Between a robot's wrist casting and its turning tool flange sits a housing that joins three things on one axis: the wrist, a small cup-shaped reducer and the flange's bearing. Heights are from the wrist's lower face, up positive.
- Wrist: 42 mm bore; eight M3 threads on a 59 mm circle at 48, 76, 104, 132, 228, 256, 284 and 312°.
- Reducer's fixed ring: 40 mm outside, lower face at 9.4 mm, held by six M2.5 screws on a 35 mm circle.
- Turning cup below it: 28 mm outside.
- Bearing: 41 mm outside, top face at −9 mm; its inner ring, 30.3 mm across, turns.
- A clamp ring from below has a 46 mm spigot, up to −9.1 mm, and a shoulder at −12.1 mm.
- The wrist is 59 mm wide there, in a 62 mm fork.
- Moment 17 N m at peak. Outer surface visible. 1,000 a year.

All the seats are round and share an axis, so the nose is turned from 6061-T6 bar; holes and flats are milled, and the outside is painted.

Its body is 66 mm across and 12 mm high, which surrounds the 59 mm screw circle. Two flats, 59 mm apart, keep it within the wrist's width, so it passes through the fork.

Upward, a 42 mm spigot centres it in the wrist. The spigot's top holds the reducer's ring in a recess 40 mm across and 2 mm deep, with six M2.5 threads under it. The 30 mm bore leaves 1 mm round the turning cup.

Downward, a 46 mm recess, 3 mm deep, takes the clamp ring's spigot. Its floor bears on the bearing's outer ring only: inside 36 mm it is cut back by 3 mm, clear of the turning inner ring. The long M3 screws pass through the whole body into the wrist.

The model, in FreeCAD:

```python
"""Nose. z points up; the origin lies on the axis, 43 mm above the wrist's lower face."""

import math

import FreeCAD as App
import Part
from FreeCAD import Vector

PITCH = {2: 0.4, 2.5: 0.45, 3: 0.5, 4: 0.7, 5: 0.8, 8: 1.25}
CLEAR = {2: 2.4, 2.5: 2.9, 3: 3.4, 4: 4.5, 5: 5.5, 8: 9}
CUP_D = 40
CUP_PCD = 35
CUP_DEPTH = 15.9
ROLLER_W = 8
WRIST_X = 29.5
NOSE_R, NOSE_Z, NOSE_RING_Z, NOSE_PCD, NOSE_SCREWS = 33, (-55, -43), -62, 59, (48, 76, 104, 132, 228, 256, 284, 312)
NOSE_SPIGOT = 46
CARTRIDGE_D, CUP_REGISTER = 42, 2  # the upper spigot's diameter, and how far its rim reaches up round the reducer's fixed ring
CLAMP_T = 2.5
ROLLER_Z = NOSE_RING_Z + 2
CUP_Z = ROLLER_Z + ROLLER_W + CLAMP_T + CUP_DEPTH


def bolt_circle(z, pcd, screws):
    """Seats on a circle: so many at even steps, half a step off the x axis, or at the angles listed."""
    angles = [(k + 0.5) * 360 / screws for k in range(screws)] if isinstance(screws, int) else screws
    return [Vector(pcd / 2 * math.cos(math.radians(a)), pcd / 2 * math.sin(math.radians(a)), z) for a in angles]


NOSE_SEATS = bolt_circle(NOSE_Z[1], NOSE_PCD, NOSE_SCREWS)
CUP_SEATS = bolt_circle(CUP_Z, CUP_PCD, 6)


def holes(seats, d, depth):
    return [Part.makeCylinder(d / 2, depth, seat, Vector(0, 0, -1)) for seat in seats]


def tapped(seats, m, depth):
    """Blind threads; the drill goes three pitches further."""
    return holes(seats, m, depth) + holes(seats, m - PITCH[m], depth + 3 * PITCH[m])


def screw_holes(seats, m, grip):
    """Clearance holes through a piece that lies on these tapped seats."""
    return holes(seats, CLEAR[m], grip)


def turned(profile, lead_ins=()):
    """A profile (radius, height) revolved about the z axis, with lead-ins at the corners listed by number."""
    corners = [Vector(r, 0, z) for r, z in profile]
    points = []
    for k, corner in enumerate(corners):
        if k in lead_ins:
            for neighbour in (corners[k - 1], corners[(k + 1) % len(corners)]):
                points.append(corner + (neighbour - corner).normalize() * 0.3)
        else:
            points.append(corner)
    section = Part.Face(Part.makePolygon(points + [points[0]]))
    return section.revolve(Vector(0, 0, 0), Vector(0, 0, 1), 360)


low, high = NOSE_Z
clamp, spigot = ROLLER_Z + ROLLER_W, CARTRIDGE_D / 2 - 0.01
nose = turned([(NOSE_SPIGOT / 2, low), (NOSE_R, low), (NOSE_R, high), (spigot, high), (spigot, CUP_Z + CUP_REGISTER), (CUP_D / 2, CUP_Z + CUP_REGISTER),
               (CUP_D / 2, CUP_Z), (15, CUP_Z), (15, clamp + 3), (18, clamp + 3), (18, clamp), (NOSE_SPIGOT / 2, clamp)], lead_ins=[0, 4, 5])
nose = nose.common(Part.makeBox(2 * WRIST_X, 600, 600, Vector(-WRIST_X, -300, -300)))
for hole in screw_holes(NOSE_SEATS, 3, high - low) + tapped(CUP_SEATS, 2.5, 5):
    nose = nose.cut(hole)

result = nose.removeSplitter()
Part.show(result)
```
